This part joins a steered wheel's fork to its slewing ring. Datum: steering axis; x outboard along the axle; z = 0 on top of the fork's feet.

- Ring seat at z = 26, diameter 240 to 316: twelve M12 on 280 from 15°, two 10 mm dowels at 120° and 300°.
- Feet at |x| 100 to 190; inboard |y| ≤ 92, outboard ≤ 112. M16 at (−120; 0, ±64), (±172; ±17, ±51), (120; ±92). 10 mm dowels at (−172; ±76), (172; ±92), placed after alignment.
- Steering reducer below at (−177, 177): 90 pilot, four M10 on 120.
- Tyre 450 × 180, its top at z = −4.
- Cables descend from a slip ring on the steering axis through a lined way 42 wide, out to y = −156. The way also turns the slip ring by its outlet, which reaches into it as far as y = −86.
- M6 from below: tyre's guard, 170 wide with its top at z = 6, at (±55; −204, 98); cable saddle at (−158; −197, −127). M6 from above: pinion's guard at (−112, 204) and (−204, 112).
- At radius 232: M12 switches at 54.7° and 195.3°, M16 stop screws at 60.7° and 189.3°.
- Turning −90° to +110°, stay inside a cover 266 mm outboard.
- Wheel load 77 kN, side force 23 kN at z = −454.
- 120 a year.

The ring's screw circle, 140 mm from the axis, stands over the feet at 100 to 190, so the wheel load passes almost straight through a flat plate. I plasma-cut it from 30 mm S355, drill it in a jig and face only the seats: a 324 mm recess for the ring and lands for feet and reducer, each 2 deep, with 26 between them. The reducer's 90 pilot is bored to H7 on the mill too, and the ring's two dowel holes are reamed in the same clamping, since together they set the pinion's mesh with the ring.

The raw underside clears the tyre by only 2 mm, so over the tyre's crown and its guard I cut a 192 × 140 window. At its edge, 70 mm from the axis, the tread has already dropped 11 mm. A 46 mm slot opens from the window for the lined cable way.

The three M16 screws at x = −120 lie wholly or partly under the ring, so their heads are counterbored. The fork's dowel holes start at 8 mm and are reamed to 10 with the feet once the fork is aligned. Over the whole steering range the outline stays at least 10 mm inside the cover.

CAD program (build123d, mm):

```python
"""Mounting plate. Its raw underside is z = 0 here, so the tops of the fork's feet lie at z = 2."""

import math
from build123d import *

SKIM = 2  # what the mill takes off a rolled or cut face
MOUNT_Z, MOUNT_PLATE = 454, 30  # the milled lands on which the cheeks and the steering reducer sit
MOUNT_LOW = MOUNT_Z - SKIM
RING_RECESS, REDUCER_RECESS, LAND_MARGIN, LAND_RADIUS = 324, 150, 6, 12
MOUNT_EYES = [(0, 215), (55, -175), (-215, 60)]  # M10, to lift the fork and to hold the plate on the mill
FORK_GAP = 100
CHEEK_FOOT = (90, 36)
CHEEK_ROWS = (20, 72)
CHEEK_SCREW_YS, FORK_SCREW_YS = (-51, -17, 17, 51), (-64, 0, 64)  # the far row of both feet, from below; the near row of the inner one, from above
OUTER_FOOT = 112
SHOULDER_Y = 92
INNER_FOOT, INNER_DOWEL_Y = 92, 76
DOWEL = (10, 30)
FORK_DOWEL = (10, 40)
DOWEL_PILOT = 8
FORK_DOWEL_Z = 436
MODULE = 5
RING_TEETH = 80
PINION_TEETH = 20
PINION_ANGLE, RING_DOWEL_ANGLE = 135, 120
STEER_RANGE = (-90, 110)  # at -90 the steering drive stands as far out as it may: 18 behind the cover of the arch
INNER_CIRCLE = 280
OUTER_CIRCLE = 356
RING_SCREWS = 12
STEER_PILOT = 90
STEER_CIRCLE = 120
SWITCH_R = 232
SWITCH_ANGLE, STOP_SCREW_ANGLE = 9.7, 15.7  # from the middle of the axle's stop block, with the fork at an end of its range: the switches trip 1 degree past that end, the screws meet the block 4 past it
GUARD = (122, 160, 40)
GUARD_FLAT = 71
GUARD_SCREW_ANGLE = 112.5
SADDLE_AT = (-158, -162)
SADDLE_PITCH = 70
CROWN_WINDOW = (192, 140, 20)
CABLE_SLOT = (46, 135)
TYRE_GUARD_SCREWS = (110, -204, 98)
PITCH = {3: 0.5, 4: 0.7, 5: 0.8, 6: 1, 8: 1.25, 10: 1.5, 12: 1.75, 16: 2, 20: 2.5}
CLEAR = {3: 3.4, 4: 4.5, 5: 5.5, 6: 6.6, 8: 9, 10: 11, 12: 13.5, 16: 17.5, 20: 22}
COUNTERBORE = {10: (18, 11), 12: (20, 13), 16: (26, 17)}
UNDER_TOP = (Align.CENTER, Align.CENTER, Align.MAX)
FLIP = Rot(180, 0, 0)


def polar(radius, angle):
    return radius * math.cos(math.radians(angle)), radius * math.sin(math.radians(angle))


def circle_of(count, diameter, start=0.0):
    return [polar(diameter / 2, start + 360 * k / count) for k in range(count)]


def pair(dx, dy=0.0, x=0.0, y=0.0):
    return [(x - dx / 2, y - dy / 2), (x + dx / 2, y + dy / 2)]


def at(points, z=0.0, frame=Location(), down=False):
    """Places at points of the plane z of a frame, looking up its z, or down."""
    return [frame * Pos(x, y, z) * (FLIP if down else Location()) for x, y in points]


PINION_AT = polar(MODULE * (RING_TEETH + PINION_TEETH) / 2, PINION_ANGLE)
STOP_ANGLE = PINION_ANGLE + 180
SWITCHES = [polar(SWITCH_R, STOP_ANGLE - end - math.copysign(SWITCH_ANGLE, end)) for end in STEER_RANGE]
STOP_SCREWS = [polar(SWITCH_R, STOP_ANGLE - end - math.copysign(STOP_SCREW_ANGLE, end)) for end in STEER_RANGE]
GUARD_HOLES = [polar((GUARD[0] + GUARD[1]) / 4, PINION_ANGLE + way * GUARD_SCREW_ANGLE) for way in (-1, 1)]
FORK_SCREWS = [(-FORK_GAP - CHEEK_ROWS[0], y) for y in FORK_SCREW_YS]
INNER_SCREWS = [(-FORK_GAP - CHEEK_ROWS[1], y) for y in CHEEK_SCREW_YS]
OUTER_SCREWS = [(FORK_GAP + CHEEK_ROWS[1], y) for y in CHEEK_SCREW_YS] + pair(0, 2 * SHOULDER_Y, FORK_GAP + CHEEK_ROWS[0])
INNER_DOWELS, OUTER_DOWELS = pair(0, 2 * INNER_DOWEL_Y, -FORK_GAP - CHEEK_ROWS[1]), pair(0, 2 * SHOULDER_Y, FORK_GAP + CHEEK_ROWS[1])
CHEEK_SCREWS, FORK_DOWELS = INNER_SCREWS + OUTER_SCREWS, INNER_DOWELS + OUTER_DOWELS
DOWEL_SEAT = FORK_DOWEL_Z + FORK_DOWEL[1] - MOUNT_LOW
LAND_FROM, LAND_TO = FORK_GAP - LAND_MARGIN, FORK_GAP + CHEEK_FOOT[0] + LAND_MARGIN
LANDS = [((-LAND_TO, -INNER_FOOT - LAND_MARGIN), (-LAND_FROM, PINION_AT[1])), ((LAND_FROM, -OUTER_FOOT - LAND_MARGIN), (LAND_TO + LAND_RADIUS, OUTER_FOOT + LAND_MARGIN))]
TYRE_GUARD_HOLES = [p for y in TYRE_GUARD_SCREWS[1:] for p in pair(TYRE_GUARD_SCREWS[0], 0, 0, y)]
RING_DOWELS, SEAT_DOWELS = (circle_of(2, circle, RING_DOWEL_ANGLE) for circle in (INNER_CIRCLE, OUTER_CIRCLE))
INNER_HOLES = circle_of(RING_SCREWS, INNER_CIRCLE, 15)
STEER_HOLES = circle_of(4, STEER_CIRCLE, 45)
SADDLE_HOLES = pair(0, SADDLE_PITCH, *SADDLE_AT)


def holes(places, diameter, depth=None):
    with Locations(*places):
        Hole(diameter / 2, depth)


def counterbores(places, size):
    with Locations(*places):
        CounterBoreHole(CLEAR[size] / 2, COUNTERBORE[size][0] / 2, COUNTERBORE[size][1])


def turned(*profile):
    """A half section of (radius, z) points, to revolve about z."""
    with BuildSketch(Plane.XZ) as section:
        Polygon(*profile, align=None)
    return section.sketch


def solid_of(*profile):
    with BuildPart() as part:
        revolve(turned(*profile), Axis.Z)
    return part.part


def blind_hole(diameter, depth, core, core_depth):
    return solid_of((0, 0), (0, -core_depth - 0.3 * core), (core / 2, -core_depth), (core / 2, -depth), (diameter / 2, -depth), (diameter / 2, 0))


def tapped(places, size, depth):
    """Blind threads, with the tap drill three pitches deeper."""
    with Locations(*places):
        add(blind_hole(size, depth, round(size - PITCH[size] - 0.01, 1), depth + 3 * PITCH[size]), mode=Mode.SUBTRACT)


def near(sketch, *points):
    return [sketch.vertices().sort_by_distance(p)[0] for p in points]


def cable_slot(width):
    with BuildSketch() as slot:
        SlotCenterPoint((0, -60), (0, -CABLE_SLOT[1]), width)
        with Locations((0, -CROWN_WINDOW[1] / 2)):
            Rectangle(2 * width, CROWN_WINDOW[1], align=(Align.CENTER, Align.MIN), mode=Mode.SUBTRACT)
    return slot.sketch


def mounting_blank():
    left, back = PINION_AT[0] - GUARD[1] / 2, PINION_AT[1] + GUARD_FLAT
    rounded = [(left, -165), (-152, -217), (95, -217), (LAND_TO, -140), (LAND_TO, 150), (120, 228), (30, back)]
    with BuildPart() as plate:
        with BuildSketch() as outline:
            Polygon(*rounded, (left, back), align=None)
            fillet(near(outline, (left, back)), GUARD_FLAT)
            fillet(near(outline, *rounded), 40)
            RectangleRounded(*CROWN_WINDOW, mode=Mode.SUBTRACT)  # room for the tyre's guard
            add(cable_slot(CABLE_SLOT[0]), mode=Mode.SUBTRACT)  # way for the motor cables; it drives the slip ring by its outlet
        extrude(amount=MOUNT_PLATE)
        holes([PINION_AT], STEER_PILOT)
    return plate.part


with BuildPart() as plate:
    add(mounting_blank())
    with Locations((0, 0, MOUNT_PLATE)):  # faced seat of the slewing ring
        Cylinder(RING_RECESS / 2, SKIM, align=UNDER_TOP, mode=Mode.SUBTRACT)
    with BuildSketch():  # faced lands of both cheeks and of the steering reducer
        for low, high in LANDS:
            with Locations(low):
                RectangleRounded(high[0] - low[0], high[1] - low[1], LAND_RADIUS, align=(Align.MIN, Align.MIN))
        with Locations(PINION_AT):
            Circle(REDUCER_RECESS / 2)
    extrude(amount=SKIM, mode=Mode.SUBTRACT)
    counterbores(at(FORK_SCREWS, MOUNT_PLATE - SKIM), 16)
    counterbores(at(STEER_HOLES, MOUNT_PLATE, Pos(*PINION_AT)), 10)
    holes(RING_DOWELS, DOWEL[0])
    holes(FORK_DOWELS, DOWEL_PILOT)
    with Locations(*at(FORK_DOWELS, down=True)):
        add(blind_hole(FORK_DOWEL[0], DOWEL_SEAT, FORK_DOWEL[0] - 0.2, DOWEL_SEAT + 0.5), mode=Mode.SUBTRACT)
    holes(MOUNT_EYES, 10)
    holes(INNER_HOLES + SWITCHES, 12)
    holes(STOP_SCREWS + CHEEK_SCREWS, 16)
    tapped(at(SADDLE_HOLES + TYRE_GUARD_HOLES, down=True), 6, 17)
    tapped(at(GUARD_HOLES, MOUNT_PLATE, Pos(*PINION_AT)), 6, 13)

result = plate.part
```
